Everything is measured from the mounting face, positive into the motor.

- Job: bolt a servo motor to its machine and carry the front bearing.
- Machine: spigot 95 j6, 3 high; four M8 screws on a 115 circle at 45 degrees.
- Bearing: outer ring 52 x 15, from 4 to 19. It takes 950 N across and 200 N rearward, and must not creep at 100 °C.
- A steel clamping plate, 70 across, lies from 1 to 4, with four M3 x 8 screws at radius 30, the first at 22.5 degrees.
- Housing: 104 square, its corners cut away beyond 32.5 from both axes to make room for the M8 screws; end face at 9.5, bore 94 H7. Eight M4 x 12 cap screws at (±44, ±28) and (±28, ±44) enter it by 7.5; their heads stay below the mounting face. A 3 mm dowel at (49, 23.5) reaches forward to 6.5. The joint is sealed.
- The potted winding starts at 15.6 outside a 63 circle, and at 22 inside a 58 one.
- Peak torque 35 N m; 12,000 a year.

A ribbed plate with a deep hub suits die casting in A380; fits, faces, holes and a few edges are cut afterwards. The rear register is turned first, and spigot and bearing seat then follow in one chucking from it, so they share an axis.

The web is 4.5 mm thick and eight ribs tie the 60 mm hub to the register. The bearing seat is 52.01 and ends at a 46 mm shoulder, which takes the rearward thrust. Aluminium opens about 0.04 mm more than the ring when hot, so the ring must be clamped endwise. I set the plate's bed at 4.35, which leaves the ring 0.35 proud: the screws then load the ring, not the casting.

The M4 heads sit in 8 mm recesses, 5 deep, which clear the spigot by 0.65 mm. The register's groove squeezes a 1.5 mm O-ring to 1.15. Twelve cored pockets in the rim leave a 3 mm floor and thin the casting there.

The part in build123d (millimetres):

```python
"""Front flange."""

import math
from build123d import *

SIZE = 104
HALF = SIZE / 2
FLANGE_T = 9.5
FLANGE_ACROSS, FLANGE_BLEND = 140, 6
BAND = 32.5
DRAFT, CORE_DRAFT, STOCK, CAST_R = 1.5, 2.5, 0.5, 0.5  # die castings
LEAD_IN = 0.5
EDGE_BREAK = 0.3
BOLT_CIRCLE, BOLT_HOLE, BOLT_SINK = 115, 9, 9.6
SPIGOT_D = 95
SPIGOT_H = 3
SPIGOT_W = 2.5
TIE_X, TIE_Y = 44, 28  # M4 screws into the housing's ends
TIE_SEAT = 5
M4_CLEAR, M4_HEAD_ROOM = 4.5, 8
TAP_DRILL = {2.5: 2.05, 3: 2.5, 4: 3.3, 8: 6.8}
DRILL_POINT = 140
DOWEL_AT = (49, 23.5)
DOWEL_HOLE = 3.1
LAND_D = 94
REGISTER_L, REGISTER_PLAY, REGISTER_BORE = 4.5, 0.03, 88.6
GROOVE_W = 2
GROOVE_DEPTH = 1.15
GROOVE_LAND = 0.8
FRONT_BEARING = (25, 52, 15, 33.6)
FRONT_BEARING_Z = 4
FIXED_PLAY = 0.01
RETAINER_OD = 70
RETAINER_PINCH = 0.35
RETAINER_PLAY = 0.4
RETAINER_SCREW_R = 30
RETAINER_TAP = 6
RETAINER_DRILL = 7.5
WEB_FRONT, WEB_BACK, HUB_D, HUB_END, HUB_CHAMFER, FRONT_SHOULDER_D = 3, 7.5, 60, 21.5, 1.5, 46
RIB_T, FLANGE_RIBS, FLANGE_RIB_END, FLANGE_BOSS_D, FLANGE_BOSS_END = 2, 8, 12.5, 6.5, 13.5
POCKET_DEPTH, POCKET_R, POCKET_W, POCKET_ARC, POCKET_ANGLES = 6.5, 50, 3.2, 9, (18.5, 45, 71.5)  # cored from the front, in each quarter
FRONT_SHOULDER_Z, RETAINER_SEAT = FRONT_BEARING_Z + FRONT_BEARING[2], FRONT_BEARING_Z + RETAINER_PINCH
UP = (Align.CENTER, Align.CENTER, Align.MIN)


def tan(degrees):
    return math.tan(math.radians(degrees))


def polar(r, degrees):
    return r * math.cos(math.radians(degrees)), r * math.sin(math.radians(degrees))


def corners(x, y):
    return [(x, y), (-x, y), (-x, -y), (x, -y)]


BOLTS = [polar(BOLT_CIRCLE / 2, 45 + 90 * k) for k in range(4)]
REAR_TIES = corners(TIE_X, TIE_Y)
FRONT_TIES = REAR_TIES + corners(TIE_Y, TIE_X)
RETAINER_SCREWS = [polar(RETAINER_SCREW_R, 180 / FLANGE_RIBS + 90 * k) for k in range(4)]


def turned(points):
    """A solid of revolution about z through (radius, z)."""
    with BuildPart() as part:
        with BuildSketch(Plane.XZ):
            Polygon(*points, align=None)
        revolve(axis=Axis.Z)
    return part.part


def tapped(d, thread, depth):
    """The room of a blind tapped hole that goes down from z = 0."""
    core = TAP_DRILL[d] / 2
    return turned([(0, 0), (d / 2, 0), (d / 2, -thread), (core, -thread), (core, -depth), (0, -depth - core / tan(DRILL_POINT / 2))])


def register(bore, face, way):
    """Outline of a register with its O-ring groove, from its root on a joint face to its tip."""
    r, groove = (bore - REGISTER_PLAY) / 2, bore / 2 - GROOVE_DEPTH
    steps = [(r, 0), (r, GROOVE_LAND), (groove, GROOVE_LAND), (groove, GROOVE_LAND + GROOVE_W), (r, GROOVE_LAND + GROOVE_W),
             (r, REGISTER_L - LEAD_IN), (r - LEAD_IN, REGISTER_L)]
    return [(x, face + way * z) for x, z in steps]


def arc_slot(r, width, middle, arc):
    with BuildSketch() as slot:
        with BuildLine(mode=Mode.PRIVATE):
            line = CenterArc((0, 0), r, middle - arc / 2, arc)
        SlotArc(line, width)
    return slot.sketch


def drafted(sketch, root, top, draft):
    """A sketch drawn from z = root to z = top, narrowing on the way."""
    solid = extrude(sketch, abs(top - root), taper=draft, mode=Mode.PRIVATE)
    return Pos(0, 0, root) * (solid if top > root else solid.mirror(Plane.XY))


def rib(inner, outer, root, top):
    """A drafted rib along x that stands from z = root to z = top."""
    with BuildSketch() as foot:
        with Locations(((inner + outer) / 2, 0)):
            Rectangle(outer - inner, RIB_T + 2 * abs(top - root) * tan(CORE_DRAFT))
    return drafted(foot.sketch, root, top, CORE_DRAFT)


def boss(d, root, top, draft=CORE_DRAFT):
    """A drafted boss that is d across at its top."""
    return turned([(0, root), (d / 2 + abs(top - root) * tan(draft), root), (d / 2, top), (0, top)])


def edge_break(sketch, z, size):
    """What a chamfer takes off a face that looks up at z, and ends this far inside the sketch."""
    return Pos(0, 0, z - size) * Box(2 * SIZE, 2 * SIZE, size, align=UP, mode=Mode.PRIVATE) - drafted(sketch, z - size, z, 45)


def inside_corners(part):
    """The edges at which two faces meet in a notch."""
    seen, notches = {}, []
    for face in part.faces():
        for edge in face.edges():
            normal = face.normal_at(edge @ 0.5)
            if edge in seen and normal.cross(seen[edge]).dot(edge % 0.5) < -0.2:
                notches.append(edge)
            seen[edge] = normal
    return ShapeList(notches)


def flange_outline():
    with BuildSketch() as plate:
        Rectangle(SIZE, SIZE)
        Circle(FLANGE_ACROSS / 2, mode=Mode.INTERSECT)
        fillet(plate.vertices(), FLANGE_BLEND)
    return plate.sketch


def flange_lean(z):
    """How far the draft sets the flange's sides back at z."""
    return (z + STOCK) * tan(DRAFT)


def flange_pockets():
    pocket = drafted(arc_slot(POCKET_R, POCKET_W, 0, POCKET_ARC), -STOCK, POCKET_DEPTH, CORE_DRAFT)
    return [pocket.rotate(Axis.Z, a + 90 * k) for k in range(4) for a in POCKET_ANGLES]


def flange_casting():
    """The flange as it leaves the die, which parts on its front face."""
    front, back, tip = -STOCK, FLANGE_T + STOCK, FLANGE_T + REGISTER_L + STOCK
    spigot, land, room, hub, bore = SPIGOT_D / 2 + STOCK, LAND_D / 2 + STOCK, REGISTER_BORE / 2, HUB_D / 2, FRONT_BEARING[1] / 2 - STOCK
    out, core = tan(DRAFT), tan(CORE_DRAFT)
    with BuildPart() as part:
        with BuildSketch(Plane.XY.offset(front)):
            add(flange_outline())
        extrude(amount=back - front, taper=DRAFT)
        # spigot and register
        add(turned([(0, front), (spigot, front), (spigot - SPIGOT_H * out, front - SPIGOT_H), (0, front - SPIGOT_H)]))
        add(turned([(0, back), (land, back), (land - REGISTER_L * out, tip), (0, tip)]))
        # the room between rim and hub, the hub, its ribs and the bosses for the retainer's screws
        add(turned([(0, WEB_BACK), (room - 1.3, WEB_BACK), (room - 0.3, WEB_BACK + 1), (room, tip), (0, tip)]), mode=Mode.SUBTRACT)
        add(turned([(0, WEB_BACK), (hub + 0.55, WEB_BACK), (hub, HUB_END - HUB_CHAMFER), (hub - HUB_CHAMFER - STOCK, HUB_END + STOCK), (0, HUB_END + STOCK)]))
        with PolarLocations(0, FLANGE_RIBS):
            add(rib(hub - 1, room + 1, WEB_BACK, FLANGE_RIB_END))
        with Locations(*RETAINER_SCREWS):
            add(boss(FLANGE_BOSS_D, WEB_BACK, FLANGE_BOSS_END))
        # cored from the front: the recess inside the spigot, the retainer's bed and the bearing's seat
        recess, bed, shoulder = SPIGOT_D / 2 - SPIGOT_W, RETAINER_OD / 2 - STOCK, FRONT_SHOULDER_D / 2 - STOCK
        add(turned([(0, front - SPIGOT_H), (recess, front - SPIGOT_H), (recess - 0.4, WEB_FRONT), (bed + 0.4, WEB_FRONT), (bed, RETAINER_SEAT - STOCK),
                    (bore + 0.2, RETAINER_SEAT - STOCK), (bore - 0.3, FRONT_SHOULDER_Z - STOCK), (shoulder + 0.1, FRONT_SHOULDER_Z - STOCK),
                    (shoulder - 0.1, HUB_END + STOCK), (0, HUB_END + STOCK)]), mode=Mode.SUBTRACT)
        # cored pockets, rooms for the screw heads, and chamfered leads for the mounting holes
        add(flange_pockets(), mode=Mode.SUBTRACT)
        with Locations(*FRONT_TIES):
            add(boss(M4_HEAD_ROOM - 2 * STOCK, front, TIE_SEAT - STOCK), mode=Mode.SUBTRACT)
        with Locations(*BOLTS):
            lead, mouth = BOLT_HOLE / 2 - STOCK, BOLT_SINK / 2 + STOCK
            add(turned([(0, front), (lead - FLANGE_T * core, front), (lead, back - mouth + lead), (mouth, back), (0, back)]), mode=Mode.SUBTRACT)
        fillet([e for e in inside_corners(part) if abs(e.center().Z - front) > 0.1], CAST_R)
    return part.part


def flange_bore():
    """The retainer's bed, the bearing's seat and its shoulder, as (radius, z) from the front."""
    bed, seat, shoulder = (RETAINER_OD + RETAINER_PLAY) / 2, (FRONT_BEARING[1] + FIXED_PLAY) / 2, FRONT_SHOULDER_D / 2
    return [(bed + LEAD_IN, WEB_FRONT), (bed, WEB_FRONT + LEAD_IN), (bed, RETAINER_SEAT), (seat + LEAD_IN, RETAINER_SEAT), (seat, RETAINER_SEAT + LEAD_IN),
            (seat, FRONT_SHOULDER_Z), (shoulder, FRONT_SHOULDER_Z), (shoulder, HUB_END)]


spigot = SPIGOT_D / 2
with BuildPart() as part:
    add(flange_casting())
    add(turned([(0, -SPIGOT_H), (spigot - LEAD_IN, -SPIGOT_H), (spigot, LEAD_IN - SPIGOT_H), (spigot, 0), (SIZE, 0), (SIZE, FLANGE_T), *register(LAND_D, FLANGE_T, 1),
                (HUB_D / 2 + 5, FLANGE_T + REGISTER_L), (HUB_D / 2 + 5, HUB_END), (0, HUB_END)]), mode=Mode.INTERSECT)
    add(turned([(0, WEB_FRONT), *flange_bore(), (0, HUB_END)]), mode=Mode.SUBTRACT)
    with Locations(*[(x, y, RETAINER_SEAT) for x, y in RETAINER_SCREWS]):
        add(tapped(3, RETAINER_TAP, RETAINER_DRILL), rotation=(180, 0, 0), mode=Mode.SUBTRACT)
    with Locations(DOWEL_AT):
        Cylinder(DOWEL_HOLE / 2, FLANGE_T, align=UP, mode=Mode.SUBTRACT)
    with Locations(*BOLTS):
        Cylinder(BOLT_HOLE / 2, FLANGE_T, align=UP, mode=Mode.SUBTRACT)
    with Locations(*FRONT_TIES):
        Cylinder(M4_HEAD_ROOM / 2, TIE_SEAT, align=UP, mode=Mode.SUBTRACT)
        Cylinder(M4_CLEAR / 2, FLANGE_T, align=UP, mode=Mode.SUBTRACT)
    # broken edges: the mounting face's rim, holes and pockets, and behind it the four ears that stand out of the housing
    mounting = part.faces().filter_by(Plane.XY).filter_by_position(Axis.Z, -0.01, 0.01)[0]
    chamfer([e for e in mounting.edges() if (e @ 0.5).length > spigot + 0.1], EDGE_BREAK)
    ear = Pos(BAND, BAND) * Box(HALF, HALF, HUB_END, align=Align.MIN, mode=Mode.PRIVATE)
    ear_break = ear & edge_break(flange_outline(), FLANGE_T, flange_lean(FLANGE_T) + EDGE_BREAK)
    with PolarLocations(0, len(BOLTS)):
        add(ear_break, mode=Mode.SUBTRACT)

result = part.part
```
